- One of two flat plates, 26 mm apart, that join a drone's leg strut to the skid below it. Datum: the skid's axis, which crosses the plate square.
- The skid is a tube 8 mm outside and 400 mm long, held at its middle. It passes through the plate and can be slid out for repair.
- The strut runs up in the plane between the plates, leaning 21° from upright. Two M3 bolts of its clamp lie 19 mm up the strut and 13.5 mm either side of its axis. The clamp is 34 mm wide.
- The craft stands on this plate's lower edge, with the floor 7 mm below the skid's axis.
- A landing on the skid's end levers 770 N into the plate at the skid.
- Grass, gravel, dry weather.
- 1,200 a year.

The skid's hole has little metal round it, because the floor is only 7 mm from its centre. An 8.2 mm eye leaves 2.9 mm of wall. In 3 mm sheet the two sides together have 17.4 mm², so 770 N gives 44 MPa of plain tension and perhaps three times that at the edge of the hole. A laminate would crack there; 6061-T6 yields near 275 MPa and also stands gravel.

The foot is an arc of 7 mm radius about the eye. It meets the floor at the right height in spite of the 21° lean, and the plate can be turned over for the other side.

From the foot two straight flanks run as tangents to shoulders 35 mm apart, which cover the clamp and leave 2.4 mm outside each bolt hole. The plate ends 25 mm up.

It is cut by laser in one pass with no bends, then tumbled to take the edges off and anodised.

CAD program (build123d, mm):

```python
"""Tee cheek. Aluminium: a landing on a skid's end levers six times its force into the eye."""

import math
from build123d import *

M3_CLOSE = 3.2
CLAMP_PITCH = 27
CLAMP_T = 5
SKID_Z = 7
SKID_HOLE = 8.2
LEG_CLAMPS = (19, 275, 320)
CHEEK_T = 3
CHEEK_W = 35
TEE_TOP, TEE_CORNER = 25, 1


def polar(radius, angle, across=0):
    """The plan point at a radius along a bearing, and so far to the left of it."""
    c, s = math.cos(math.radians(angle)), math.sin(math.radians(angle))
    return radius * c - across * s, radius * s + across * c


BOLT_SIDES = (-CLAMP_PITCH / 2, CLAMP_PITCH / 2)


def tangent_point(point, radius, side):
    """Where a line from the point touches a circle about the origin."""
    return polar(radius, math.degrees(math.atan2(point[1], point[0]) + side * math.acos(radius / math.hypot(*point))))


shoulder = (CHEEK_W / 2, LEG_CLAMPS[0] - CLAMP_T / 2)
foot = tangent_point(shoulder, SKID_Z, -1)
with BuildPart() as part:
    with BuildSketch() as sketch:
        with BuildLine():
            Polyline(foot, shoulder, (CHEEK_W / 2, TEE_TOP), (-CHEEK_W / 2, TEE_TOP), (-shoulder[0], shoulder[1]), (-foot[0], foot[1]))
            ThreePointArc((-foot[0], foot[1]), (0, -SKID_Z), foot)
        make_face()
        fillet(sketch.vertices().group_by(Axis.Y)[-1], TEE_CORNER)
    extrude(amount=CHEEK_T)
    Hole(SKID_HOLE / 2)
    with Locations(*[(t, LEG_CLAMPS[0]) for t in BOLT_SIDES]):
        Hole(M3_CLOSE / 2)

result = part.part
```
